- Covers the turning nut under a robot arm's tip and is the upper end stop of the shaft that slides through it. 500 a year.
- Datum: the shaft's axis and the arm's underside; depths count downward.
- Arm: round recess, Ø83 and 4 mm deep, with three M4 threads evenly spaced on Ø71, one of them straight away from the elbow, reached from below. A fixed bearing ring, Ø56, ends level with the recess's floor.
- Nut: Ø43.5, narrowing to Ø36 at depth 11 and ending at depth 18. It must turn freely.
- Shaft: Ø20, sliding and turning.
- Stop: a polyurethane ring, Ø40 outside and Ø20.5 inside, comes up with 750 N and must meet a flat face at depth 21.
- That face needs a mark toward the elbow, to line up with a dimple on the shaft when the axis is zeroed.
- Dry workshop.

Everything here is round about the shaft, so the nose is turned from 6061-T6 bar, then notched, drilled and anodised.

The striking face is 43 mm across, enough for the whole 40 mm buffer. Its 24 mm hole clears the shaft by 2 mm all round. Behind it a 2.5 mm floor ends 0.5 mm short of the nut. The inside follows the nut in two steps, Ø37.5 and Ø45, with 0.75 mm of clearance, and a shallow relief at the top clears the bearing ring.

The outside widens to Ø60 at the arm, which keeps the side wall at 2.4 mm or more. It stops there so that the 9.2 mm countersinks on the Ø71 circle fit beside it in the 4 mm flange. The flange fills the recess flush. The zero mark is a notch 1.5 mm wide and 1 mm deep.

The model, in build123d:

```python
"""Nose.

z = 0 is the striking face, 21 mm below the arm's underside, and z points up; the elbow lies toward -x.
Names that end in _Z are heights over the robot's table; BELLY_Z is the arm's underside.
"""

import math
from build123d import *

def ring(r, count, start=0.0, x=0.0):
    """Points evenly spaced on a circle about (x, 0)."""
    turns = [math.radians(start + 360 * k / count) for k in range(count)]
    return [(x + r * math.cos(a), r * math.sin(a)) for a in turns]


CLEAR = {3: 3.4, 4: 4.5, 5: 5.5, 6: 6.6, 8: 9}
COUNTERSINK = 9.2  # for ISO 10642 M4
LEAD_IN = 0.5
BELLY_Z = 237
NOSE_MARK_W = 1.5
NOSE_MARK_H = 1
NUT_RING_D = 56
SPLINE_NUT_Z = 219
SPLINE_NUT_D = 43.5
SPLINE_TAIL_D, SPLINE_TAIL_L = 36, 7
NOSE_Z, NOSE_D, NOSE_HOLE, NOSE_FLOOR = 216, (43, 60), 24, 2.5
NOSE_FLANGE_D, NOSE_FLANGE_H, NOSE_SCREWS = 83, 4, ring(35.5, 3)
DOWN = (Align.CENTER, Align.CENTER, Align.MAX)


def facing(z, up):
    """A face at height z, into which holes go upward or downward."""
    return Plane((0, 0, z), x_dir=(1, 0, 0), z_dir=(0, 0, -1 if up else 1))


def spots(face, points):
    """Places on a face; a face that looks down keeps the points' x and y."""
    flip = -1 if face.z_dir.Z < -0.5 else 1
    return Locations(*[face.location * Pos(x, flip * y) for x, y in points])


def sink(face, points, d, depth, lead=0.0):
    """Round holes into a face, with a lead-in if a part slides in."""
    with spots(face, points):
        Cylinder(d / 2, depth, align=DOWN, mode=Mode.SUBTRACT)
        if lead:
            Cone(d / 2, d / 2 + lead, lead, align=DOWN, mode=Mode.SUBTRACT)


def countersink(face, points):
    with spots(face, points):
        Cone(CLEAR[4] / 2, COUNTERSINK / 2, (COUNTERSINK - CLEAR[4]) / 2, align=DOWN, mode=Mode.SUBTRACT)


def section(*outline):
    """A half section (radius, height) to revolve about z."""
    with BuildSketch(Plane.XZ) as s:
        Polygon(*outline, align=None)
    return s.sketch


def nose_section():
    """From the tip up; its inside clears the spline nut and its bearing."""
    h, flange, c = BELLY_Z - NOSE_Z, NOSE_FLANGE_D / 2 - 0.05, LEAD_IN
    top, step = h + NOSE_FLANGE_H, SPLINE_NUT_Z + SPLINE_TAIL_L - NOSE_Z - 1
    wide, narrow = SPLINE_NUT_D / 2 + 0.75, SPLINE_TAIL_D / 2 + 0.75
    outside = [(NOSE_D[0] / 2, 0), (NOSE_D[1] / 2, h), (flange, h), (flange, top - c), (flange - c, top)]
    relief = NUT_RING_D / 2 + c
    return outside, [(relief, top), (relief, top - c), (wide, top - c), (wide, step), (narrow, step), (narrow, NOSE_FLOOR), (NOSE_HOLE / 2, NOSE_FLOOR), (NOSE_HOLE / 2, 0)]


outside, inside = nose_section()
with BuildPart() as p:
    revolve(section(*outside, *inside), Axis.Z)
    sink(facing(BELLY_Z - NOSE_Z, True), NOSE_SCREWS, CLEAR[4], NOSE_FLANGE_H)
    countersink(facing(BELLY_Z - NOSE_Z, True), NOSE_SCREWS)
    Box(NOSE_D[1] / 2, NOSE_MARK_W, NOSE_MARK_H, align=(Align.MAX, Align.CENTER, Align.MIN), mode=Mode.SUBTRACT)

result = p.part
```
